- Half of a joint between two steel box sections, each 60 × 60 mm with 4 mm walls. One section stands upright and the other leaves its front face level.
- One half stays on the upright's side, the other on the end of the level section. The two halves meet face to face.
- The joint must open with hand tools, so that the scanner arm can be shipped separately.
- The scanner lies along one side of the level section, held by two M6 screws of its own. It starts 10 mm in front of that section's plate and covers the plate's lower corner on that side.
- Load: 7.5 kg with its centre 310 mm in front of the joint, or 23 N·m, on a slide that starts and stops.
- One shape for both halves is wanted: 120 a year.
- Welding hall, painted surroundings.

Both halves can be one flat plate if its pattern is symmetrical. It is laser-cut from 6 mm S355, 110 × 78 mm with 4 mm corners, and painted with its weldment.

Four 6.6 mm holes for M6 stand at ±43 and ±27 mm. The wide spacing puts them 13 mm outside the tube's sides, where screw heads, nuts and a spanner clear the weld. The scanner leaves only 10 - 6 = 4 mm before the head of the lower screw on its side, too little for a hex key. So the scanner comes off its arm before the joint is opened, and goes back on after the joint is closed. On the level section the plate overlaps the tube by 9 mm above and below, which gives the fillet weld a ledge.

The moment pulls on the two upper screws: 23,000 / 54 = 430 N, or 215 N each. At 13 mm from the tube, a 24 mm wide strip of the plate bends at 215 × 13 / (24 × 6²/6) = 19 MPa, so 6 mm is ample.

The model, in CadQuery:

```python
"""Scanner flange."""

import cadquery as cq

SCANNER_FLANGE_T = 6
FLANGE_SCREWS = [(x, y) for x in (-43, 43) for y in (-27, 27)]
SCREW_HOLE = 6.6

result = (
    cq.Workplane("XY")
    .rect(110, 78)
    .extrude(-SCANNER_FLANGE_T)
    .edges("|Z")
    .fillet(4)
    .faces(">Z")
    .workplane(origin=(0, 0, 0))
    .pushPoints(FLANGE_SCREWS)
    .hole(SCREW_HOLE)
)
```
